Insulates one coil of a 460 V servo motor and carries the terminal for its last turn. The first turn runs to a terminal on another bobbin, except on the one bobbin that also holds the star point. Datum: motor axis, tooth along +x, z = 0 at the core's middle.

- Tooth 6.6 mm wide in a core 78 mm long, with a shoulder at x 27.3; the bobbin slides on from outside.
- A yoke closes behind it at x 38.9, along the core's length only.
- Next bobbins at 30° either side, with a 0.5 mm separator in the middle of each gap.
- Coil: 64 turns of wire, 0.76 mm over its enamel, wound in layers on a spindle.
- Up to two terminals, 1 x 3.6 mm, pressed in along z at x 39.3, y ±2.8, their roots at z 44.
- A lid's legs pass at y ±5.6 beside the terminals.
- Potted in epoxy; up to 170 °C. 60,000 a year.

At 170 °C and with walls under a millimetre, PPS-GF40 is the choice: it flows into thin sections and stays stiff when hot. It is moulded in one piece, with slides for the coil's room and the terminal pockets.

The window is 6.8 x 78.6 mm at the shoulder and widens by 0.5° toward the yoke for draft. That leaves 0.8 to 0.9 mm of wall beside the tooth.

The flanges follow the 30° pitch, so the winding is 2.9 mm deep at the shoe and 5.5 mm at the yoke. Over 9.7 mm of length that is 41 mm2, enough for the 64 turns in nested layers. At the core's ends the inner flange stands 5.5 mm and the outer 8 mm high, above winding heights of 4.5 and 7.1 mm.

The terminal block hangs behind the outer flange, clear of the yoke's end, and is 11 mm wide, so the lid's legs pass it.

The model, in build123d:

```python
"""Bobbin. Insulates a coil in one piece, with two pockets for terminals. On a tooth that lies along +x; origin: the axis, at the core's middle."""

from math import cos, dist, radians, tan
from build123d import *

CORE_DRAFT = 2.5
SHEET_T = 0.5
STACKS = 3
STACK_SHEETS = 52
TEETH = 12
TOOTH_W = 6.6
SHOE_X = 27.3
PUNCH_R = 0.25
YOKE_X = 38.9
BOBBIN_WALL, BOBBIN_END, BOBBIN_R, BOBBIN_DRAFT, BOBBIN_PLAY, STACK_PLAY = 0.8, 1.6, 1.6, 0.5, 0.1, 0.3
INNER_FLANGE_H, OUTER_FLANGE_H = 5.5, 8  # beyond the core's ends
SEPARATOR_T = 0.5
TERMINAL_T = 1
TERMINAL_W = 3.6
POCKET_DEPTH = 3
POCKET_Y = 2.8
POCKET_WALL = 0.9
SHEETS = STACKS * STACK_SHEETS
CORE_L = SHEETS * SHEET_T
PITCH = 360 / TEETH
SLOT_SLOPE = tan(radians(PITCH / 2))
BOBBIN_BACK = YOKE_X - BOBBIN_PLAY
SPOOL_W = TOOTH_W + 2 * (2 * BOBBIN_PLAY + BOBBIN_WALL)
SPOOL_L = CORE_L + 2 * BOBBIN_END
POCKET_X = BOBBIN_BACK + TERMINAL_T / 2
POCKET_BOSS = POCKET_Y + TERMINAL_W / 2 + POCKET_WALL
HANGING = (Align.CENTER, Align.CENTER, Align.MAX)


def mirrored(corners):
    """The same run of corners on the other side of the x axis, backward."""
    return [(x, -y, *rest) for x, y, *rest in corners[::-1]]


def lean(height, angle=CORE_DRAFT):
    return height * tan(radians(angle))


def outline(corners):
    """A face through corners (x, y), rounded where a third number gives a radius."""
    area = sum(a[0] * b[1] - a[1] * b[0] for a, b in zip(corners, [*corners[1:], corners[0]]))
    face = Face(Wire.make_polygon([c[:2] for c in (corners if area > 0 else corners[::-1])]))
    for r in sorted({c[2] for c in corners if len(c) > 2}):
        face = face.fillet_2d(r, [v for v in face.vertices() if any(c[2:] == (r,) and dist(c[:2], (v.X, v.Y)) < 1e-6 for c in corners)])
    return face


def slot_side(x, aside):
    """How far from a tooth's middle, at x, lies a line that runs aside from the middle of the slot."""
    return x * SLOT_SLOPE - aside / cos(radians(PITCH / 2))


def bobbin_edge(x):
    return slot_side(x, SEPARATOR_T / 2 + BOBBIN_PLAY)


def bobbin_window():
    """For the tooth; it widens toward the yoke, for draft."""
    with BuildPart(mode=Mode.PRIVATE) as window:
        with BuildSketch(Plane.YZ.offset(SHOE_X)):
            RectangleRounded(TOOTH_W + 2 * BOBBIN_PLAY, CORE_L + 2 * STACK_PLAY, PUNCH_R)
        extrude(amount=BOBBIN_BACK - SHOE_X, taper=-BOBBIN_DRAFT)
    return window.part


window, top = bobbin_window(), CORE_L / 2 + OUTER_FLANGE_H
with BuildPart() as bobbin:
    with BuildSketch(Plane.YZ.offset(SHOE_X)):
        RectangleRounded(SPOOL_W, SPOOL_L, BOBBIN_R)
    extrude(amount=BOBBIN_BACK - SHOE_X)
    for back, way, height in ((SHOE_X, 1, INNER_FLANGE_H), (BOBBIN_BACK, -1, OUTER_FLANGE_H)):
        face = back + way * BOBBIN_WALL
        tip = [(back, bobbin_edge(back)), (face, bobbin_edge(face))]
        extrude(outline([*tip, (face + way * lean(bobbin_edge(face), BOBBIN_DRAFT), 0), *mirrored(tip)]), CORE_L / 2 + height, both=True)
    with Locations((BOBBIN_BACK, 0, top)):
        Box(TERMINAL_T + POCKET_WALL, 2 * POCKET_BOSS, POCKET_DEPTH + POCKET_WALL, align=(Align.MIN, Align.CENTER, Align.MAX))
    with Locations((POCKET_X, POCKET_Y, top), (POCKET_X, -POCKET_Y, top)):
        Box(TERMINAL_T, TERMINAL_W, POCKET_DEPTH, align=HANGING, mode=Mode.SUBTRACT)
    add(window, mode=Mode.SUBTRACT)

result = bobbin.part
```
